On each side of a press's slide, a block on the side plate carries two gibs, one in front and one behind. Design that block.

x is measured from the press's middle, y from the slide's middle, z from the gibs' lower end. The side plate's inner face is at x 305. The gibs are 610 long and sit at y 50 and y -50. Each is held by four M24 bolts at x 258, z 56, 222, 388 and 554, which reach 42 past the seat. The slide's edge runs up and down at x 222 and must not touch.

At mid-stroke the leaning connecting rod pushes the slide sideways with up to 60 kN. Half goes to each side of the press, where it pulls one gib off its seat with 30 kN. This pull acts at x 200, the middle of the gib's sloping face; the gib's seat ends at x 301. Separate screws in the side plate take the gib's outward push.

The four seats of a press must be parallel, for a slide with 0.1 mm of play. Numbers: 80 blocks a year.

Flat bar already has nearly the right section, so the block is sawn from S235 bar and welded to the side plate. Finished, it is 79 x 100 x 610 mm.

The 100 mm is the distance between the gib seats. They are cut with stock and milled only after the frame is welded and stress-relieved, because welding would tilt them by more than the slide's play.

The inner face stands at x 226. That leaves 4 mm to the slide and 20 mm of steel beside the M24 threads.

Each thread runs right through, so a front bolt and a rear bolt share one hole. They use 42 mm each, 1.75 times the diameter, and 16 mm stays free between their ends. The 30 kN pull at x 200, inside the bolts, so the gib pries on its outer edge at x 301. The four bolts then hold 30 x 101 / 43 = 70 kN, 18 kN each, which is still light for M24. The holes are drilled and tapped in the welded frame too, so they stand square to the finished seats.

The model, in build123d:

```python
"""Guide block. Here x starts at the bolt holes, 258 from the press's middle, and grows toward the side plate; z starts at the gibs' lower end, which is GIB_LOW above the floor."""

from build123d import *

PLATE_IN = 305
GIB_LOW = 1511
GIB_L = 610
GUIDE_X = 226
GUIDE_Y = 50
GIB_BOLT_X, GIB_ZS = 258, [GIB_LOW + 56 + k * 166 for k in range(4)]
CUT = Mode.SUBTRACT
UP = (0, 0, 1)
FRONT = (0, -1, 0)


def at(x, y, z, way=UP):
    """A place whose z axis points that way; across the press, its x is the product's y, or minus y if it points left, and its y is up."""
    return Plane((x, y, z), x_dir=(0, way[0], 0) if way[0] else (-way[1] or 1, 0, 0), z_dir=way).location


def block(xs, ys, zs, mode=Mode.ADD):
    with Locations(tuple(sum(span) / 2 for span in (xs, ys, zs))):
        Box(*(abs(b - a) for a, b in (xs, ys, zs)), mode=mode)


def drill(places, d, depth):
    with Locations(*places):
        Cylinder(d / 2, depth, align=(Align.CENTER, Align.CENTER, Align.MAX), mode=CUT)


with BuildPart() as guide:
    block((GUIDE_X - GIB_BOLT_X, PLATE_IN - GIB_BOLT_X), (-GUIDE_Y, GUIDE_Y), (0, GIB_L))
    drill([at(0, -GUIDE_Y, z - GIB_LOW, FRONT) for z in GIB_ZS], 24, 2 * GUIDE_Y)

result = guide.part
```
